Housing of a panel-mounted gas flow controller; 5,000 a year. Millimetres; x right, y up from the face's centre; depth from the panel's front.
- Panel: 45 square cut-out, 2 to 6 thick; face 48 square.
- Gas block: flat end at depth 59, with M3 threads at (-17.5, -1.25), (-4, -1.25), (0.7, 16.6), (2.6, -13.5). Its 14 mm hexagons leave rearward at (-10, -12) and (-10, 9.5), flats facing x.
- Rear connector 41.4 high, 7.3 wide, at (13.85, 0); 4.2 jack at (3.5, 10).
- Circuit board 41.2 high, left face at x = 9, inserted from the front.
- Front plate 45.6 square, edge 1 thick. Its 5.6 wide barbs catch at depth 10.2, at y = 10 right and -10 left.
- Clamp frame, 45.1 inside: two opposite 9.4 wide pawls bite 0.65 deep, 13 behind the panel's rear, in 1.5 steps, 60 N each.
- Label 38 high, 29.4 long, 0.1 thick, on the right side, its middle at depth 37.2; the clamp frame slides over it.
- 3.3 W inside, 50 °C outside.

The case must pass a 45 mm hole, stop on the panel and carry the clamp. I mould it in flame-retardant PC-ABS. The body is 44.8 mm square, and a 48 mm flange takes the panel's reaction.

Slides form the outside, so it stays parallel for the clamp frame. The inside tapers 0.5 degree, and the walls grow from 1 mm at the front to 1.5 mm at the rear. The rear wall is 2 mm, which leaves 0.7 mm under the countersunk screw heads.

Eight grooves, 0.7 mm deep at 1.5 mm pitch, lie at depths of 10.5 to 21 mm. That covers the 15 to 19 mm where the pawls land. Each has a square flank at its rear to hold the pawl and a ramp at its front. They are on all four sides, so the clamp fits either way. Pads inside keep about 0.8 mm of wall behind them.

Two windows take the barbs, two rails steady the board, and 24 slots in top and bottom let the heat out.

The part in build123d (millimetres):

```python
"""Case. z runs forward from its rear face; the panel's front is at z = 61, so depth = 61 - z."""

from build123d import *

CUT, UP = Mode.SUBTRACT, (Align.CENTER, Align.CENTER, Align.MIN)
DRAFT = 0.5
BODY, DEPTH, FLANGE, FRONT = 44.8, 61, 48, 63
HALF, WALL, REAR_WALL = BODY / 2, 1, 2
RIB_FROM, RIB_PITCH, RIBS, RIB_DEEP, RIB_WIDE = 40, 1.5, 8, 0.7, 10  # for panels up to 8 thick
VENT_PITCH, VENT_WIDE = 3.25, 2
VENTS = [(k, z, 11.2) for k in range(2, 7) for z in (29.2, 42.4)] + [(k, 34.4, 9) for k in (0, 1)]  # row, middle, length
SNAP_Y, SNAP_Z, SNAP_WIDE = 10, 50.8, 6
LABEL_Z, LABEL_SIZE, FILM = 23.8, (38, 29.4), 0.1
PORT_X, INLET_Y, OUTLET_Y = -10, -12, 9.5
PORTS = [(PORT_X, INLET_Y), (PORT_X, OUTLET_Y)]
REAR_SCREWS = [(-17.5, -1.25), (-4, -1.25), (0.7, 16.6), (2.6, -13.5)]
JACK_X, JACK_Y = 3.5, 10
FACE = 45.6
LIP = 1
BEZEL_Z = FRONT - 0.2
PCB = 1.2
MAIN_X = 9
PLUG_WIDE = 41.4
HEX = 14


def slab(xs, ys, zs, mode=Mode.ADD):
    with Locations((min(xs), min(ys), min(zs))):
        Box(*[abs(b - a) for a, b in (xs, ys, zs)], align=Align.MIN, mode=mode)


def span(width, middle=0):
    return middle - width / 2, middle + width / 2


def make_case_room():
    """The inside of the case, with a pad behind each ratchet and two rails for the main board"""
    with BuildPart() as p:
        with BuildSketch(Plane.XY.offset(FRONT)):
            RectangleRounded(BODY - 2 * WALL, BODY - 2 * WALL, 0.9)
        extrude(amount=REAR_WALL - FRONT, taper=DRAFT)
        with BuildSketch(Plane.XY.offset(REAR_WALL)):
            with PolarLocations(HALF - 0.9, 4):
                Rectangle(2, RIB_WIDE + 2)
            with GridLocations(1, BODY - 2, 1, 2), Locations((MAIN_X - 0.95, 0)):
                Rectangle(1.8, 4)
        extrude(amount=RIB_FROM + RIBS * RIB_PITCH - 1, taper=DRAFT, mode=CUT)
        with BuildSketch(Plane.XY.offset(FRONT)):
            RectangleRounded(FACE + 0.2, FACE + 0.2, 0.7)
        extrude(amount=BEZEL_Z - LIP - FRONT)
    return p.part


with BuildPart() as ratchet:
    with BuildSketch(Plane.XZ):
        with Locations([(HALF, RIB_FROM + k * RIB_PITCH) for k in range(RIBS)]):
            Polygon((0, 0), (0, RIB_PITCH - 0.2), (-RIB_DEEP, 0.3), (-RIB_DEEP, 0), align=None)
    extrude(amount=RIB_WIDE / 2, both=True)
with BuildPart() as p:
    Box(BODY, BODY, DEPTH, align=UP)
    fillet(p.edges().filter_by_position(Axis.Z, 0, DEPTH - 1), 0.8)
    with BuildSketch(Plane.XY.offset(DEPTH)):
        RectangleRounded(FLANGE, FLANGE, 1.5)
    extrude(amount=FRONT - DEPTH)
    add(make_case_room(), mode=CUT)
    with PolarLocations(0, 4):
        add(ratchet.part, mode=CUT)
    for side in (1, -1):
        with BuildSketch(Plane.XZ.offset(side * HALF)):
            for row, z, long in VENTS:
                with Locations((-row * VENT_PITCH, z)):
                    SlotOverall(long, VENT_WIDE, rotation=90)
        extrude(amount=-side * 2.2, mode=CUT)
        with BuildSketch(Plane.YZ.offset(side * HALF)), Locations((side * SNAP_Y, SNAP_Z - 1)):
            RectangleRounded(SNAP_WIDE + 1, 2, 0.7)
        extrude(amount=-side * 2, mode=CUT)
    slab((HALF - FILM, HALF), span(LABEL_SIZE[0] + 2), span(LABEL_SIZE[1] + 2.6, LABEL_Z), CUT)
    with BuildSketch():
        with Locations(PORTS):
            RegularPolygon(HEX / 2 + 0.2, 6, major_radius=False, rotation=30)
        with Locations((MAIN_X + PCB + 3.65, 0)):
            Rectangle(7.8, PLUG_WIDE + 0.6)
        with Locations((JACK_X, JACK_Y)):
            Circle(3)
    extrude(amount=REAR_WALL, mode=CUT)
    with Locations([Pos(x, y) * Rot(180, 0, 0) for x, y in REAR_SCREWS]):
        CounterSinkHole(1.7, 3, REAR_WALL, 90)

result = p.part
```
